A vertical ball screw is held at its foot by a flanged bearing unit, which must stand above the column's foot plate with room for the motor coupling beneath it. Measured up from the plate on the screw's axis, the plate has a 40 mm bore and four M5 threads on a 50 mm circle, and the coupling, 32 mm in diameter, reaches up to 29 mm, with a clamp screw at a height of 5 mm, 11 mm off the axis, that must be tightened from the side. The unit has a 62 mm flange with the same four holes, a 39.96 mm pilot 12 mm long and a sleeve that hangs 19 mm below the flange; the lift pushes or pulls with up to 2,500 N, and 50 are needed a year.

Coupling and bearing sleeve decide the height: 29 + 19 mm, plus 2 mm between them, makes 50 mm.

The piece is round and must line up two pilots, so it is turned from 6061-T6. A 39.96 mm spigot, 3 mm long, enters the foot plate, and a 40 mm seat at the top takes the bearing unit's pilot. Between them a 35 mm bore leaves the coupling 1.5 mm all round.

The outside is 64 mm, just over the unit's flange. Beside the upper seat, less the four screw holes, 1,865 mm² remain, so 2,500 N gives 1.3 MPa.

Four 5.5 mm holes let long M5 screws clamp unit and spacer to the plate together. A 6 mm hole in the side, 5 mm up, leads the key to the coupling's clamp screw.

The model, in OpenSCAD:

```openscad
// Support spacer.

$fn = 192;

PLAY = 0.04;  // on the diameter of a pilot
LEAD_IN = 0.5;
CLEARANCE_M5 = 5.5;
FOOT_T = 20;
SPACER_D = 64;
SPACER_H = 50;
SUPPORT_PCD = 50;
SUPPORT_PILOT = 40;
COUPLING_SCREW_Y = 11;
COUPLING_SCREW_Z = 25;

seat = SUPPORT_PILOT / 2;
spigot = (SUPPORT_PILOT - PLAY) / 2;
spigot_h = 3;
bore = seat - 2.5;
bore_chamfer = 0.3;
seat_depth = 20;
key_d = 6;
eps = 0.01;

// Half section of the turned piece, as radius and z.
module section() {
    r = SPACER_D / 2;
    polygon([
        [bore, -spigot_h + bore_chamfer],
        [bore + bore_chamfer, -spigot_h],
        [spigot - LEAD_IN, -spigot_h],
        [spigot, -spigot_h + LEAD_IN],
        [spigot, 0],
        [r - LEAD_IN, 0],
        [r, LEAD_IN],
        [r, SPACER_H - LEAD_IN],
        [r - LEAD_IN, SPACER_H],
        [seat + LEAD_IN, SPACER_H],
        [seat, SPACER_H - LEAD_IN],
        [seat, SPACER_H - seat_depth],
        [bore, SPACER_H - seat_depth]
    ]);
}

// A bolt circle about z that straddles the x axis.
module bolt_circle(pcd, count) {
    for (k = [0 : count - 1])
        rotate([0, 0, (k + 0.5) * 360 / count])
            translate([pcd / 2, 0, 0])
                children();
}

difference() {
    rotate_extrude() section();

    bolt_circle(SUPPORT_PCD, 4)
        translate([0, 0, -eps])
            cylinder(d = CLEARANCE_M5, h = SPACER_H + 2 * eps);

    // for the key
    translate([0, COUPLING_SCREW_Y, COUPLING_SCREW_Z - FOOT_T])
        rotate([0, 90, 0])
            cylinder(d = key_d, h = SPACER_D / 2);
}
```
